Two plate magazines stand in a row on the top edges of a stacker's side frames, 10 mm apart, and this piece ties the frames together beneath that gap while plates travel through under it. Taking the frames' top edge, the machine's centre plane and the middle of the gap as datum: the frames' inner faces are at ±78 mm, with M3 screws 4 mm to either side of the gap's middle and 14.5 mm down; plates 127.8 mm long crosswise pass with their tops 11 mm down; the carrier's bracket passes 18.8 mm down, from 62.5 mm outward; and a 4.92 mm camshaft runs along each frame at ±75 mm, 7 mm down, with cams already pinned on that reach 5.95 mm from its axis. Each loaded magazine weighs 6.4 kg and may rest half its weight here, 63 N in all; 300 a year, indoors.

The passing plates leave 11 mm of height, and the beam uses 6.5 mm of it. With 63 N in the middle of its 131 mm clear span, the stress is 63 × 131/4 / 141 mm³ ≈ 15 MPa, and 4.5 mm stays free over the plates.

I mill it from a 6061 block and anodise it. At both ends the beam turns down into feet 12.5 mm thick and 18.5 mm deep, because the screws sit too low for the beam itself; the feet stop 0.3 mm above the bracket. The M3 threads there are 7.5 mm deep.

The camshafts cannot be threaded through closed holes, since their cams are larger than any hole that fits here. So each foot has a 7 mm slot that is open toward the frame, and the bridge slips over the shaft from the side. A depth of 20 mm reaches 5 mm under each magazine and closes the gap.

The part in build123d (millimetres):

```python
"""Deck bridge."""

import math
from build123d import *

WINDOW_TOP = 173
STOCK = 6
INNER = 78
DECK = 179.5
OUTER = INNER + STOCK
LEDGE_Z = 161
BRIDGE_T = 20
OUT_X, MAGAZINE_PITCH = 88, 127
MID_X = OUT_X + MAGAZINE_PITCH / 2
CAM_Y = 75
CAM_Z = 172.5
THREAD = {2.5: (0.45, 2.9), 3: (0.5, 3.4), 4: (0.7, 4.5)}
UP = (0, 0, 1)
FAR = (0, 1, 0)
REAR = (1, 0, 0)
BOTH = (-1, 1)
CUT = Mode.SUBTRACT
HANGING = (Align.CENTER, Align.CENTER, Align.MAX)


def at(point, way=UP, x=None):
    """A place at a point, with its z along way."""
    return Location(Plane(point, x_dir=x or (FAR if abs(way[0]) else REAR), z_dir=way))


def spots(way, points):
    return [at(p, way) for p in points]


def deeper(places, depth):
    return [p * Pos(0, 0, -depth) for p in places]


def on(homes, places):
    """The places, carried by one home or by each of several."""
    return [h * p for h in (homes if isinstance(homes, list) else [homes]) for p in places]


def within(home, places):
    """The places as the piece that stands at home sees them."""
    return on(home.inverse(), places)


def edge_screws(side, points):
    return spots((0, side, 0), [(x, side * OUTER, z) for x, z in points])


BRIDGE = Pos(MID_X, 0, DECK)
BRIDGE_SCREWS = {s: edge_screws(s, [(MID_X + k * 4, 165) for k in BOTH]) for s in BOTH}


def outline(points, mode=Mode.ADD):
    """A polygon in the open sketch; a third number rounds that corner."""
    face = Face(Wire.make_polygon([p[:2] for p in points]))
    for x, y, radius in (p for p in points if len(p) > 2):
        face = face.fillet_2d(radius, [face.vertices().sort_by_distance((x, y, 0))[0]])
    add(face if face.normal_at().Z > 0 else -face, mode=mode)


def mirrored(half):
    """The whole outline from its right half."""
    return [*half, *[(-p[0], *p[1:]) for p in reversed(half)]]


def slot(start, end, width, mode=CUT):
    SlotCenterPoint((Vector(start) + Vector(end)) / 2, end, width, mode=mode)


def drilled(places, d, depth, point=False, lead=0):
    """Holes from the places inward, with the drill's point and a lead-in if asked for."""
    with Locations(*places):
        Cylinder(d / 2, depth, align=HANGING, mode=CUT)
        if lead:
            Cone(d / 2, d / 2 + lead, lead, align=HANGING, mode=CUT)
    if point:
        with Locations(*deeper(places, depth)):
            Cone(0, d / 2, d / 2 / math.tan(math.radians(59)), align=HANGING, mode=CUT)


def tapped(places, d, depth, blind=False):
    drilled(places, d, depth)
    if blind:
        drilled(places, {2.5: 2.05, 3: 2.5, 4: 3.3}[d], depth + 3 * THREAD[d][0], point=True)


def edge_tapped(home, screws):
    """The threads for the frames' screws in both ends of a cross member."""
    tapped(deeper(within(home, screws[-1] + screws[1]), STOCK), 3, 7.5, blind=True)


with BuildPart() as part:
    with BuildSketch(Plane.YZ):
        outline(mirrored([(65.5, WINDOW_TOP - DECK, 3.5), (65.5, LEDGE_Z - DECK, 1), (INNER, LEDGE_Z - DECK), (INNER, 0)]))
        for side in BOTH:
            slot((side * (CAM_Y + 0.2), CAM_Z - DECK), (side * OUTER, CAM_Z - DECK), 7)
    extrude(amount=BRIDGE_T / 2, both=True)
    edge_tapped(BRIDGE, BRIDGE_SCREWS)

result = part.part
```
